Boxes on a belt slide along a rear guide, through which a pusher 42 mm wide comes out to hold one back. For long boxes the pusher moves 235 mm upstream, and the guide must then close the old gap and open a new one. This part is the length on either side of the pusher's first place. From that place, with upstream as plus, the carrying bar has countersunk M6 holes at -228, -53, 52 and 182 mm; they lie 14 mm behind the bar's front edge, and the rail's face must stand ahead of that edge. A photocell ends at -264. The belt lies 15 mm below the bar's top, boxes are 40 mm high or more, and a glue head passes 34 mm above the bar; only its nozzle hangs lower, by 33 mm, and that stays inside the box until the head has risen. Two per machine, 120 a year.

The rail that changes places has to use the same two holes before and after, so it needs a fixing that can sit anywhere along its length. A stock slotted profile gives that. I take 30 x 30 mm aluminium, with slot nuts for the M6 screws from below.

Its length follows from the move. If it equals the 235 mm between the pusher's two places, sliding the rail one gap downstream closes the first opening and leaves the same opening at the second. The gap is 46 mm, which leaves 2 mm on each side of the pusher.

The 30 mm section puts the face 1 mm ahead of the bar's edge, so boxes touch only the rail. It stays 4 mm below the passing head, and still overlaps the lowest box by 25 mm. The work is one saw cut at each end, and the edges are then brushed so that they don't catch card.

CAD program (build123d, mm):

```python
"""Short rail, along z; the origin is the middle of its section at one end, not the pusher's place."""

from build123d import *

CUT = Mode.SUBTRACT
CORE = {3: 2.5, 4: 3.3, 5: 4.2, 6: 5, 8: 6.8, 10: 8.5, 12: 10.2}
SLOT = {40: (8.2, 4.5, 20, 2.5, 12.2), 30: (8.2, 2.2, 16.6, 2.4, 9), 20: (6.2, 1.8, 11, 1.8, 6)}
MAST = 30
SHORT_RAIL_L = 235


def t_slot(series):
    """A T-slot whose mouth lies on the origin and opens toward +y."""
    mouth, lip, wide, upright, deep = SLOT[series]
    half = [(mouth / 2, 1), (mouth / 2, -lip), (wide / 2, -lip), (wide / 2, -lip - upright), (wide / 2 - (deep - lip - upright), -deep)]
    return [(-u, v) for u, v in half] + half[::-1]


def slotted_profile(series, cells, length):
    """A slotted aluminium profile along z, of one square cell or two side by side along x."""
    half, middles = series / 2, [(k - (cells - 1) / 2) * series for k in range(cells)]
    mouths = [((x, s * half), 90 - 90 * s) for x in middles for s in (-1, 1)] + [((s * half * cells, 0), -90 * s) for s in (-1, 1)]
    with BuildSketch() as section:
        RectangleRounded(series * cells, series, 2)
        with Locations(*[Location(at, turn) for at, turn in mouths]):
            Polygon(*t_slot(series), align=None, mode=CUT)
        with Locations(*[(x, 0) for x in middles]):
            Circle(CORE[8] / 2, mode=CUT)
        with GridLocations(series * (cells - 0.24), series * 0.76, 2, 2):
            RectangleRounded(series * 0.13, series * 0.13, 0.8, mode=CUT)
        if cells == 2:
            quarter = [(13, 4), (7.5, 9.5), (7.5, 17.5)]
            side = [(x, -y) for x, y in quarter[::-1]] + quarter
            Polygon(*side, *[(-x, -y) for x, y in side], align=None, mode=CUT)
    extrude(section.sketch, amount=length)


length = SHORT_RAIL_L

with BuildPart() as rail:
    slotted_profile(MAST, 1, length)

result = rail.part
```
